Cabinet doors folded from 1.2 mm sheet, 544 mm wide and 24 deep, have returns 25 mm wide on their upright sides but only plain walls at top and bottom, where a part is needed to carry the level seal. Measured from the door's outer edge and outer face, it lies against the wall's inside at 1.2 mm, clears a bend that ends 3.2 mm in, and offers the 21 mm wide seal, which starts 4 mm from the edge, a face level with the returns at 24 mm; sideways it has the 494 mm between the returns. The frame presses the seal by at most 1.5 mm, and four doors with two such places each make 2,400 a year.

The seal must lie in one plane all round the door, or sound and dust get through at the step. An angle of 1.2 mm DC01, laser-cut and folded once, supplies the missing seat. Being as thick as the door, it spot-welds well to the wall, and it is powder-coated together with the door.

One leg is 20.5 mm high and lies on the wall. It begins 3.5 mm from the door's outer face, 0.3 mm clear of the bend, so it sits flat. The other leg is 23.8 mm wide; with the wall's 1.2 mm it reaches 25 mm from the door's edge, just as far as the seal, and its back is flush with the side returns at 24 mm.

The length of 493.6 mm leaves 0.2 mm at each end, which keeps the joint under the seal narrow but is too little for the angle to drop in without fitting. Four bends set the room between the returns; at 0.2 mm each they can take 0.8 mm from it, twice the play. Before it is made, the angle must be shortened to 492 mm, which leaves 1 mm at each end; the seal bridges that.

CAD program (CadQuery, mm):

```python
"""Door angle."""

import cadquery as cq

LENGTH = 1400
POST = 100
PANEL_T = 1.2
PANEL_DEPTH = 24
PANEL_LIP = 25
GAP = 3
ANGLE_LEG = 20.5
OPENING = (LENGTH - 3 * POST) / 2
DOOR_W = OPENING - 2 * GAP


def make_end_angle(width):
    """Spot-welded inside the top or bottom wall of a door or panel, between the side lips, it gives the seal a seat all round.
    Y starts at the wall's inside, 1.2 from the door's edge, and Z at the door's outer face"""
    half = width / 2 - PANEL_LIP - 0.2
    low, depth = PANEL_DEPTH - ANGLE_LEG, PANEL_LIP - PANEL_T
    inside = PANEL_DEPTH - PANEL_T
    # the inside radius is one thickness
    return (
        cq.Workplane("YZ")
        .polyline([
            (0, low),
            (0, PANEL_DEPTH),
            (depth, PANEL_DEPTH),
            (depth, inside),
            (PANEL_T, inside),
            (PANEL_T, low),
        ])
        .close()
        .extrude(half, both=True)
        .edges(cq.selectors.NearestToPointSelector((0, PANEL_T, inside)))
        .fillet(PANEL_T)
        .edges("<Y and >Z")
        .fillet(2 * PANEL_T)
    )


result = make_end_angle(DOOR_W)
```
